- Links shoulder and elbow of a robot, on the right of both joints.
- Datum: shoulder axis on the robot's middle plane; x forward, y left, z up. The elbow axis is parallel, at z = 1,075.
- Shoulder gear output: face at y = −205, 300 mm across, 16 M16 on a 224 mm circle.
- Elbow gear output: same plane, 256 mm across, 33 M12 on a 228 mm circle, hollow for cables.
- The joint housings, of 242 and 192 mm radius, end at y = −197 and −195.
- A balancing spring pulls with 41 kN on a pin at x = −201, z = −41, in the plane y = −265.
- Buffers 50 mm across and 40 high meet the neighbours' stop ribs, 275 mm from the shoulder axis and 228 from the elbow axis.
- A 30 mm cable bundle enters between the joints and leaves through the elbow.
- Bending: 11.6 kN m at the shoulder. Low deflection matters most.
- 300 a year.

Deflection governs, so the arm is a closed box, about 400 mm wide and 235 deep at mid-length, with an 11 mm wall. At 11.6 kN m its bending stress is only about 10 MPa. Aluminium is 2.4 times less stiff, and in the same outline its wall can only grow inward, where it helps less: equal stiffness would need about 31 mm, nearly 3 times as thick. I sand-cast the arm in ductile iron, on its side, round one core.

Each joint has a 30 mm flange with a recess 5 mm deep, and both recesses are cut in one set-up to keep the axes parallel. The screws go in from the far side, through openings 262 mm across that also let the core out.

The spring's pin is pressed into a boss that ends at y = −242, so the pull acts only 23 mm beyond it. Two cast lugs carry a buffer on each end, with the wall thickened behind them. The cables enter by a rounded window in the near wall.

The part in CadQuery (millimetres):

```python
"""Lower arm."""

import math
import cadquery as cq

PITCH = {3: 0.5, 4: 0.7, 5: 0.8, 6: 1, 8: 1.25, 10: 1.5, 12: 1.75, 16: 2, 20: 2.5, 24: 3, 36: 4}  # ISO 261
DRAFT = 1.2
LEAN = math.tan(math.radians(DRAFT))


class Holes:
    def __init__(self, plane, spots, d, mouth, end, through=False, pitch=0, lead=0):
        self.plane, self.spots, self.d = plane, spots, d
        self.mouth, self.end, self.through = mouth, end, through
        self.pitch, self.lead = pitch, lead


CENTRE = ((0, 0),)


def drilled(plane, spots, d, mouth, end):
    return Holes(plane, tuple(spots), d, mouth, end, True)


def tapped(plane, spots, d, mouth, end, through=False, pitch=0):
    return Holes(plane, tuple(spots), d, mouth, end, through, pitch or PITCH[d])


def gauge_hole(at, out):
    """Reamed, one on each side of every joint: the two pins of a mastering gauge go into them at the axis's zero only"""
    return Holes(cq.Plane(at, (0, 1, 0), out), CENTRE, 6, 1.5, -7)


def polar(r, angle, about=(0, 0)):
    return about[0] + r * math.cos(math.radians(angle)), about[1] + r * math.sin(math.radians(angle))


def circle(r, count, first=0, about=(0, 0)):
    return tuple(polar(r, first + 360 * k / count, about) for k in range(count))


def symmetric(*discs):
    """An outline's corner circles (x, y, r), from those with y >= 0."""
    return (*discs, *((x, -y, r) for x, y, r in discs[::-1] if y))


def swung(discs, angle, about=(0, 0)):
    """Corner circles, turned through an angle and set down at a place."""
    return tuple((*polar(y, angle + 90, polar(x, angle, about)), r) for x, y, r in discs)


LOWER_ARM = 1075
SIDE = cq.Plane.named("XZ")  # a link seen from its right; heights on it run to the right
JOINT_SIDE = 205  # carrier faces of axes 2 and 3, to the right of the middle
STOP_LUGS = {"shoulder": (275, 78, (0, 0)), "elbow": (228, 270, (0, LOWER_ARM))}  # radius, angle, and the axis in the arm
DAMPER_STUD = (10, 25)
LUG_HALF = 40
LUG_TOP = 145
LUG_FOOT = 218
DAMPER_SIDE = 172


def stop_lug(axis):
    r, angle, about = STOP_LUGS[axis]
    return swung(symmetric((r + 24, LUG_HALF - 3, 3), (r - 24, LUG_HALF - 3, 3)), angle, about)


def damper_seats(axis):
    r, angle, about = STOP_LUGS[axis]
    return [
        cq.Plane(
            SIDE.toWorldCoords((*polar(LUG_HALF, way, polar(r, angle, about)), DAMPER_SIDE)),
            SIDE.toWorldCoords(polar(1, way + 90)),
            SIDE.toWorldCoords((*polar(1, way), -LEAN)),
        )
        for way in (angle - 90, angle + 90)
    ]


MAIN_CARRIER = tuple(p for k, p in enumerate(circle(114, 36)) if k % 12)  # 33 x M12
MAIN_DOWEL, MAIN_JACKS = circle(114, 3)[:1], circle(114, 3)[1:]
SHOULDER_CARRIER = circle(112, 16, 11.25)
SHOULDER_DOWEL = circle(80, 1, 60)
TRUNK = 30
CLIP_SCREW = 11


def clip_screw(at, way, d):
    return polar(d / 2 + CLIP_SCREW, way + 90, at)


CRANK_R = 205
CRANK_ANGLE = 191.5
SHOULDER_GAUGE = 140  # the angle of the gauge holes of axis 2
CRANK = polar(CRANK_R, CRANK_ANGLE)
CRANK_WEB = ((0, 0, 228), (*CRANK, 52))
CRANK_BOSS = 242
ARM_PARTING, ARM_FACE, ARM_RELIEF, HUB_FACE, HUB_BOSS_R, ARM_WALL = 235, 200, 204, 335, 152, 11
ARM_ROWS = tuple((*row, -ARM_PARTING) for row in (
    (-175, -135, 225, -322, -208, (5, 4)), (40, -140, 246, -326, -196, (5, 4)), (160, -140, 275, -340, -168, (5, 3.6)),
    (340, -128, 296, -385, -155, (5, 3)), (560, -118, 284, -392, -155, (5, 3)), (760, -128, 254, -368, -155, (5, 3)),
    (920, -172, 228, -336, -172, (5, 3.6)), (1050, -204, 210, -326, -196, (5, 4)), (1282, -205, 205, -322, -208, (5, 4))))
ARM_ENDS = (180, 205)  # radii of the two barrels
ARM_HUBS = (((0, 0), 316, 165), ((0, LOWER_ARM), 271, 143))  # middle, relief, flange
ARM_WINDOW = ((128, 530, 38), (150, 735, 42), (92, 735, 42))
ARM_VENTS, ARM_PORT = ((222, 455), (50, 430)), (-50, 660)
VENT_BOSS = ((0, 358), (14, 358), (12, 379), (11, 380), (0, 380))  # a flat for the drill, where the far wall slopes at the front vent
ARM_CLIP, ARM_CLIP_SEAT, ARM_EARTH = ((120, 695), 90), 335, (158, 690)
HUB_SCREWS = circle(141, 6)
DAMPER_THREADS = [tapped(seat, CENTRE, DAMPER_STUD[0], 0, -DAMPER_STUD[1] - 3) for axis in STOP_LUGS for seat in damper_seats(axis)]
SHOULDER_OUTPUT = cq.Plane((0, -JOINT_SIDE, 0), (1, 0, 0), (0, 1, 0))
ELBOW_OUTPUT = cq.Plane((0, -JOINT_SIDE, LOWER_ARM), (1, 0, 0), (0, 1, 0))
ARM_HOLES = dict(
    lower_register=Holes(SHOULDER_OUTPUT, CENTRE, 300, 5, 0, lead=1), upper_register=Holes(ELBOW_OUTPUT, CENTRE, 256, 5, 0, lead=1),
    heads=Holes(SIDE, tuple(h[0] for h in ARM_HUBS), 254, ARM_PARTING + 5, ARM_PARTING),
    covers=Holes(SIDE, tuple(h[0] for h in ARM_HUBS), 310, HUB_FACE + 8, HUB_FACE),
    lower_bolts=drilled(SHOULDER_OUTPUT, SHOULDER_CARRIER, 17.5, 0, -34), upper_bolts=drilled(ELBOW_OUTPUT, MAIN_CARRIER, 13.5, 0, -34),
    lower_dowel=Holes(SHOULDER_OUTPUT, SHOULDER_DOWEL, 12, 0, -15), upper_dowel=Holes(ELBOW_OUTPUT, MAIN_DOWEL, 12, 0, -15),
    jacks=tapped(ELBOW_OUTPUT, MAIN_JACKS, 12, 0, -34, True),
    cover_screws=tapped(SIDE, [(x, z + h[0][1]) for h in ARM_HUBS for x, z in HUB_SCREWS], 6, HUB_FACE, HUB_FACE - 12),
    crank_head=Holes(SIDE, (CRANK,), 57, ARM_RELIEF, ARM_RELIEF + 2), crank=Holes(SIDE, (CRANK,), 45, ARM_RELIEF + 2, CRANK_BOSS + 1, lead=0.5),
    shoulder_gauge=gauge_hole(SIDE.toWorldCoords((*polar(227.5, SHOULDER_GAUGE), 222)), SIDE.toWorldCoords(polar(1, SHOULDER_GAUGE))),
    elbow_gauge=gauge_hole((0, -250, LOWER_ARM + ARM_ENDS[1] + 0.5), (0, 0, 1)),
    near_vents=drilled(SIDE, ARM_VENTS, 28, 150, 210), far_vents=drilled(SIDE, ARM_VENTS, 11, 395, 330),
    clip=tapped(SIDE, [clip_screw(*ARM_CLIP, TRUNK), ARM_EARTH], 6, ARM_CLIP_SEAT, ARM_CLIP_SEAT + 13))


def belt(discs, z, less=0):
    """The outline round corner circles (x, y, r) at the height z, anticlockwise; r < 0 is a hollow corner. less sets it in."""
    discs = [(cq.Vector(x, y, z), r - less) for x, y, r in discs]
    if len(discs) == 1:
        middle, r = discs[0]
        return cq.Wire.makeCircle(r, cq.Vector(0, 0, 0), cq.Vector(0, 0, 1)).moved(cq.Location(middle, cq.Vector(0, 0, 1), 77))
    pairs = list(zip(discs, discs[1:] + discs[:1]))
    normals = [math.atan2((b - a).y, (b - a).x) - math.acos((ra - rb) / (b - a).Length) for (a, ra), (b, rb) in pairs]
    on = lambda c, r, angle: c + cq.Vector(math.cos(angle), math.sin(angle), 0) * r
    edges = []
    for k, ((a, ra), (b, rb)) in enumerate(pairs):
        turn = (normals[k] - normals[k - 1]) % math.copysign(math.tau, ra)
        edges.append(cq.Edge.makeThreePointArc(on(a, ra, normals[k - 1]), on(a, ra, normals[k] - turn / 2), on(a, ra, normals[k])))
        edges.append(cq.Edge.makeLine(on(a, ra, normals[k]), on(b, rb, normals[k])))
    return cq.Wire.assembleEdges(edges)


def pad(plane, discs, foot, top, edge=0, draft=DRAFT, less=0):
    """A drafted boss on a belt outline, from the height foot to top, with its top edge rounded."""
    outline = belt(discs, foot, less)
    if draft:
        solid = cq.Solid.makeLoft([outline, belt(discs, top, less + abs(top - foot) * math.tan(math.radians(draft)))], True)
    else:
        solid = cq.Solid.extrudeLinear(outline, [], cq.Vector(0, 0, top - foot))
    boss = cq.Workplane(obj=solid)
    if edge:
        boss = boss.edges(">Z" if top > foot else "<Z").fillet(edge)
    return boss.val().moved(cq.Location(plane))


def spun(profile, plane, spots=CENTRE):
    """Solids of revolution about the plane's z, one at each spot, from a closed profile of (radius, z)."""
    solid = cq.Workplane("XZ").polyline(profile).close().revolve(360, (0, 0, 0), (0, 1, 0)).val()
    return cq.Compound.makeCompound([solid.moved(cq.Location(plane) * cq.Location(cq.Vector(x, y, 0))) for x, y in spots])


def drill(body, *groups):
    """Cuts groups of holes into a body. A blind thread's core goes two pitches deeper."""
    for h in groups:
        way = math.copysign(1, h.end - h.mouth)
        mouth = [(h.d / 2 + h.lead, h.mouth), (h.d / 2, h.mouth + way * h.lead)] if h.lead else [(h.d / 2, h.mouth)]
        core = [(core_size(h) / 2, h.end), (core_size(h) / 2, h.end + 2 * way * h.pitch)] if h.pitch and not h.through else []
        wall = [*mouth, (h.d / 2, h.end), *core]
        body = body.cut(spun([(0, h.mouth), *wall, (0, wall[-1][1])], h.plane, h.spots))
    return body


def core_size(h):
    return round(h.d - h.pitch, 1)


def section(x, y0, y1, z0, z1, above, below, mid, draft):
    """A link's outline across x: widest at the height mid, and as full as the powers above and below say (2 is an ellipse)."""
    y, half, edges = (y0 + y1) / 2, (y1 - y0) / 2, []
    for high, power in ((z1 - mid, above), (z0 - mid, below)):
        lean = draft * abs(high)
        turns = [k * math.pi / 400 for k in range(401)]
        rise = [math.sin(t) ** (2 / power) if 0 < k < 400 else 0 for k, t in enumerate(turns)]
        fine = [cq.Vector(x, y + (half - lean * r) * math.copysign(abs(math.cos(t)) ** (2 / power), math.cos(t)), mid + high * r) for t, r in zip(turns, rise)]
        run = [0]
        for a, b in zip(fine, fine[1:]):
            run.append(run[-1] + (b - a).Length)
        points = [fine[0]]
        for k in range(1, 12):
            s = run[-1] * k / 12
            i = sum(r <= s for r in run) - 1
            points.append(fine[i] + (fine[i + 1] - fine[i]) * ((s - run[i]) / (run[i + 1] - run[i])))
        points.append(fine[-1])
        ways = [cq.Vector(0, -lean, way * high).normalized() * (run[-1] / 12) for way in (1, -1)]
        edges.append(cq.Edge.makeSpline(points, tangents=ways, parameters=[float(k) for k in range(13)], scale=False))
    return cq.Wire.assembleEdges(edges)


def barrel(row, depth):
    """Rows that close a link's end round a joint of that radius."""
    x, y0, y1, z0, z1, above, below, mid = row
    y, rows = (y0 + y1) / 2, []
    for f in (0.12, 0.2, 0.3, 0.4, 0.5, 0.6, 0.7, 0.8, 0.87, 0.93, 0.97, 0.99, 1):
        fz = 1 - (1 - f) ** 4 * 1.3
        rows.append((x + depth * (1 - math.sqrt(1 - f * f)), y + (y0 - y) * f, y + (y1 - y) * f, mid + (z0 - mid) * fz, mid + (z1 - mid) * fz, above, below, mid))
    return rows


def even(rows, count):
    """Rows at even steps, on curves that pass through the given ones and never overshoot them."""
    steps = [math.hypot(b[0] - a[0], max(abs(v - u) for u, v in zip(a[1:5], b[1:5]))) for a, b in zip(rows, rows[1:])]
    rates = [[(v - u) / h for u, v in zip(a, b)] for a, b, h in zip(rows, rows[1:], steps)]
    slopes = [rates[0], *([2 * p * q / (p + q) if p * q > 0 else 0 for p, q in zip(a, b)] for a, b in zip(rates, rates[1:])), rates[-1]]
    out = []
    for i in range(count):
        s, k = i * sum(steps) / (count - 1), 0
        while k < len(steps) - 1 and s > steps[k]:
            s, k = s - steps[k], k + 1
        t, h = s / steps[k], steps[k]
        out.append([(1 + 2 * t) * (1 - t) ** 2 * a + t * (1 - t) ** 2 * h * p + t * t * (3 - 2 * t) * b + t * t * (t - 1) * h * q
                    for a, b, p, q in zip(rows[k], rows[k + 1], slopes[k], slopes[k + 1])])
    return out


def flowing(rows, wall, barrels, at, count, draft=2):
    """A smooth solid along x through rows (x, y0, y1, z0, z1, fullness, parting); with wall, the room inside it."""
    rows = [(x, y0 + wall, y1 - wall, z0 + wall, z1 - wall, *n, mid) for x, y0, y1, z0, z1, n, mid in rows]
    first, last = (rows[0][0] + wall, *rows[0][1:]), (rows[-1][0] - wall, *rows[-1][1:])
    rows = [*barrel(first, barrels[0] - wall), *rows[1:-1], *barrel(last, wall - barrels[1])[::-1]]
    rows = even(rows, count)
    near = [(rows[max(k - 1, 0)], rows[min(k + 1, count - 1)]) for k in range(count)]
    steep = [min(math.hypot(1, max(abs(b[1] - a[1]), abs(b[2] - a[2])) / (b[0] - a[0])), 4) for a, b in near]
    return cq.Solid.makeLoft([section(*row, math.tan(math.radians(draft)) * s).moved(cq.Location(at)) for row, s in zip(rows, steep)])


def arm_body():
    arm = cq.Workplane(obj=flowing(ARM_ROWS, 0, ARM_ENDS, cq.Plane.named("ZX"), 36))
    for (x, z), relief, _ in ARM_HUBS:
        arm = arm.cut(pad(SIDE, [(x, z, relief + 22)], 140, ARM_RELIEF, 10, draft=16))
    arm = arm.union(pad(SIDE, CRANK_WEB, ARM_PARTING, ARM_RELIEF, 6, draft=3))
    arm = arm.union(pad(SIDE, [(*CRANK, 44)], ARM_PARTING - 2, CRANK_BOSS, 2, draft=8))
    for (x, z), _, flange in ARM_HUBS:
        arm = arm.union(pad(SIDE, [(x, z, flange)], ARM_PARTING - 8, ARM_FACE, draft=3))
        arm = arm.union(pad(SIDE, [(x, z, HUB_BOSS_R)], ARM_PARTING - 2, HUB_FACE))
    arm = arm.union(spun(VENT_BOSS, SIDE, ARM_VENTS[:1]))
    for axis in STOP_LUGS:
        arm = arm.union(pad(SIDE, stop_lug(axis), LUG_FOOT, LUG_TOP, less=(DAMPER_SIDE - LUG_FOOT) * LEAN))
    return arm


def arm_room():
    room = cq.Workplane(obj=flowing(ARM_ROWS, ARM_WALL, ARM_ENDS, cq.Plane.named("ZX"), 36))
    for (x, z), relief, _ in ARM_HUBS:
        room = room.cut(pad(SIDE, [(x, z, relief + 22 + ARM_WALL)], 140, ARM_RELIEF + 16, 10, draft=16))
        room = room.cut(pad(SIDE, [(x, z, 160)], 200, ARM_PARTING + 4, draft=0))  # bolting flange
        room = room.cut(pad(SIDE, [(x, z, 160)], HUB_FACE + 20, HUB_FACE - 28, draft=0))  # rim for the cover
    for axis in STOP_LUGS:
        room = room.cut(pad(SIDE, stop_lug(axis), 200, ARM_PARTING - 3, 4, draft=3, less=-35))  # thicker wall behind the lug
    room = room.cut(pad(SIDE, [(*clip_screw(*ARM_CLIP, TRUNK), 18), (*ARM_EARTH, 19)], 400, ARM_CLIP_SEAT, 3, draft=3))
    for (x, z), _, _ in ARM_HUBS:
        room = room.union(pad(SIDE, [(x, z, 131)], ARM_PARTING + 4, HUB_FACE + 25, draft=0))
    room = room.union(pad(SIDE, [(0, LOWER_ARM, 52)], 180, ARM_PARTING + 10, draft=0))
    room = room.union(pad(SIDE, ARM_WINDOW, 140, 215, draft=0))
    room = room.union(pad(SIDE, [(*ARM_PORT, 22)], 140, 215, draft=0))
    return room


arm = arm_body().cut(arm_room())
result = drill(arm, *ARM_HOLES.values(), *DAMPER_THREADS)
```
